Three gears in a row carry a drive along the side of a robot's wrist. This is the middle one, turning freely on a fixed pin.

- Neighbours: two gears of module 2 with 22 teeth, 12 mm wide, on opposite sides at 54 mm centres
- Pin: 15 mm, with a shoulder at 0 and a circlip at 16 mm; the neighbours' teeth run from 2 to 14 mm
- Bearings to use: two 15 × 28 × 7 mm ball bearings
- Housing: 85 mm clear across, from 5 mm below the shoulder to 20 mm above it
- 19 N m peak on each neighbour, reversing; this gear turns at about 2,000 rpm
- Runs in grease; 1,000 a year

Both meshes push the same way. Each gives 19 / 0.022 = 860 N, so the pin carries about 1,730 N, which two bearings share.

That load stands still while the gear turns, so it travels round the outer rings, and a loose ring would creep. The two seats are therefore ground 0.015 mm under 28 mm for a press fit. A 25 mm lip, 2 mm wide, parts them and stops each ring. Two 7 mm seats and the lip fill exactly the 16 mm between shoulder and circlip.

Centres of 54 mm leave 54 − 22 = 32 teeth, 68 mm across the tips. The teeth run the full 16 mm, 2 mm past the neighbours on each side, so the blank is a plain ring without a hub. About 15 mm of steel remains between tooth roots and bearing seats. Every tooth bends both ways in each turn, which suits carburised 16MnCr5.

The model, in CadQuery:

```python
"""Idler gear. The pin's shoulder, 0 in the brief, lies at z = 86 here; the circlip's end is up."""

import math
import cadquery as cq

BACKLASH = 0.02  # a tooth is thinned by this many modules
MODULE, TEETH = 2, 32
EDGE = 0.5


def polar(radius, angle):
    return radius * math.cos(math.radians(angle)), radius * math.sin(math.radians(angle))


HOUSING = 0.015  # N6 bores for outer rings lie under size
BEARING_OUTSIDE, BEARING_WIDTH = 28, 7  # 6902
IDLER_BEARINGS = (86, 95)


def flank(module, teeth, radius, thinned=BACKLASH):
    """Half the angle that a 20 degree involute tooth takes up at a radius."""
    pitch = module * teeth / 2
    base = pitch * math.cos(math.radians(20))
    roll = [math.tan(a) - a for a in (math.radians(20), math.acos(min(base / radius, 1)))]
    return math.degrees((math.pi / 2 - thinned) / teeth + roll[0] - roll[1])


def toothed(module, teeth, start):
    """The rim of a gear, with teeth a little over their height."""
    root, tip = module * (teeth / 2 - 1.25), module * (teeth / 2 + 1.1)
    low = max(root + 0.1, module * teeth / 2 * math.cos(math.radians(20)))
    side = [(r, flank(module, teeth, r)) for r in (root, low, (low + tip) / 2, tip)]
    rim = cq.Workplane("XY", origin=(0, 0, start)).moveTo(*polar(root, -side[0][1]))
    for k in range(teeth):
        up, down, following = ([polar(r, tooth * 360 / teeth + hand * a) for r, a in side]
                               for tooth, hand in ((k, -1), (k, 1), (k + 1, -1)))
        rim = (
            rim.lineTo(*up[1])
            .threePointArc(up[2], up[3])
            .lineTo(*down[3])
            .threePointArc(down[2], down[1])
            .lineTo(*down[0])
        )
        if k < teeth - 1:
            rim = rim.lineTo(*following[0])
    return rim.close()


start, end = IDLER_BEARINGS[0], IDLER_BEARINGS[1] + BEARING_WIDTH
shoulder_start, shoulder_end = IDLER_BEARINGS[0] + BEARING_WIDTH, IDLER_BEARINGS[1]
tip = MODULE * (TEETH + 2) / 2
seat = (BEARING_OUTSIDE - HOUSING) / 2
shoulder = 25 / 2

blank = (
    cq.Workplane("XZ")
    .polyline([
        (tip - EDGE, start),
        (tip, start + EDGE),
        (tip, end - EDGE),
        (tip - EDGE, end),
        (seat + EDGE, end),
        (seat, end - EDGE),
        (seat, shoulder_end),
        (shoulder + EDGE, shoulder_end),
        (shoulder, shoulder_end - EDGE),
        (shoulder, shoulder_start + EDGE),
        (shoulder + EDGE, shoulder_start),
        (seat, shoulder_start),
        (seat, start + EDGE),
        (seat + EDGE, start),
    ])
    .close()
    .revolve(360, (0, 0), (0, 1))
)

result = blank.intersect(toothed(MODULE, TEETH, start).extrude(end - start))
```
